- Yearly need: 500.
- Job: the face of a 1U instrument, which also holds it in a 19-inch rack.
- Datum: middle of the panel, x to the right as seen from the front, y up.
- Rack to EIA-310: M6 screws 465.1 × 31.75 mm apart, panel width 482.6 mm, height under 44.45 mm.
- Case behind it: 4.5 mm holes at (±118, 0), and at x ±178 and ±199, each at y −10 and 12. Nothing may stand proud at the front there, as a film covers it.
- Snap-in switch at (−148, 0), cut-out 19.8 × 13 mm.
- Keys of 9 mm diameter at x 20, 42, 64, y −4; 3 mm lamps at the same x, y 8.
- A clear pane of 72 × 26 mm lies in the panel at (−44, 0).
- Load: a pulled cable puts up to 83 N on one ear, bending it about the outermost case fixings.

The ear sets the thickness. From the rack screws to the fixings at x ±199 is 33.6 mm, so 83 N gives 2.8 N·m. Two 4 mm holes there leave 35.7 mm of width. At 3 mm thick the stress is 52 MPa; at 1.5 mm it would be 208 MPa, past the yield of 5052-H32.

The panel is flat, so a laser cuts it without a dedicated tool, and only the stud holes are reamed afterwards. It is 43.7 mm high. Ten 4 mm holes take pressed-in studs that end flush, so the front stays flat for the film. The rack slots are 10.3 × 6.8 mm, which lets the M6 screws shift sideways.

Openings follow what passes through them: 10.2 mm for the keys, 4.6 mm for the lamps, and 72.4 × 26.4 mm for the pane, 0.2 mm clear all round. The switch gets its catalogue cut-out. The outline and rack slots have a 0.2 mm edge break, because hands hold the panel by its ears.

The part in CadQuery (millimetres):

```python
"""Front panel."""

import cadquery as cq

WIDTH = 425
HEIGHT = 43.7
EDGE_BREAK = 0.2  # brushed onto the cut edges that a hand meets
PANEL_W, PANEL_T = 482.6, 3
RACK_PITCH, RACK_SLOT = (465.1, 31.75), (10.3, 6.8)
STUD_D, STUD_ROWS = 4, (-10, 12)
WALL_STUDS = [(-118, 0), (118, 0)] + [(x, y) for x in (-178, 178) for y in STUD_ROWS]
TAB_STUDS = [(x, y) for x in (-199, 199) for y in STUD_ROWS]
STUDS = WALL_STUDS + TAB_STUDS
ROCKER_AT, ROCKER_HOLE = (-148, 0), (19.8, 13)  # the cut-out for a 3 mm panel
SCREEN_AT, SCREEN_VIEW, PANE = (-44, 0), (66, 20), (72, 26)
KEYS, KEY_D = [(x, -4) for x in (20, 42, 64)], 9
LAMPS, LAMP_D = [(x, 8) for x, _ in KEYS], 3


def control_openings(room, screen=SCREEN_VIEW):
    """Openings for the switch, keys, lamps and screen"""
    rocker = (
        cq.Workplane("XY")
        .center(*ROCKER_AT)
        .rect(ROCKER_HOLE[0] + room, ROCKER_HOLE[1] + room)
        .extrude(PANEL_T)
        .edges("|Z")
        .fillet(0.5)
    )
    keys = cq.Workplane("XY").pushPoints(KEYS).circle(KEY_D / 2 + (1 if room else 0.6)).extrude(PANEL_T)
    lamps = cq.Workplane("XY").pushPoints(LAMPS).circle(LAMP_D / 2 + 0.8).extrude(PANEL_T)
    window = cq.Workplane("XY").center(*SCREEN_AT).rect(*screen).extrude(PANEL_T).edges("|Z").fillet(1.5)
    return rocker.union(keys).union(lamps).union(window)


stud_hole = STUD_D

panel = (
    cq.Workplane("XY")
    .rect(PANEL_W, HEIGHT)
    .extrude(PANEL_T)
    .edges("|Z")
    .fillet(1.5)
    .cut(control_openings(0, [side + 0.4 for side in PANE]))
)
slots = cq.Workplane("XY").rarray(*RACK_PITCH, 2, 2).slot2D(*RACK_SLOT).extrude(PANEL_T)
studs = cq.Workplane("XY").pushPoints(STUDS).circle(stud_hole / 2).extrude(PANEL_T)
panel = panel.cut(slots).cut(studs)

panel = (
    panel.faces("|Z")
    .edges()
    .filter(lambda e: abs(e.startPoint().x) > WIDTH / 2)  # outline and rack slots
    .chamfer(EDGE_BREAK)
)

result = panel
```
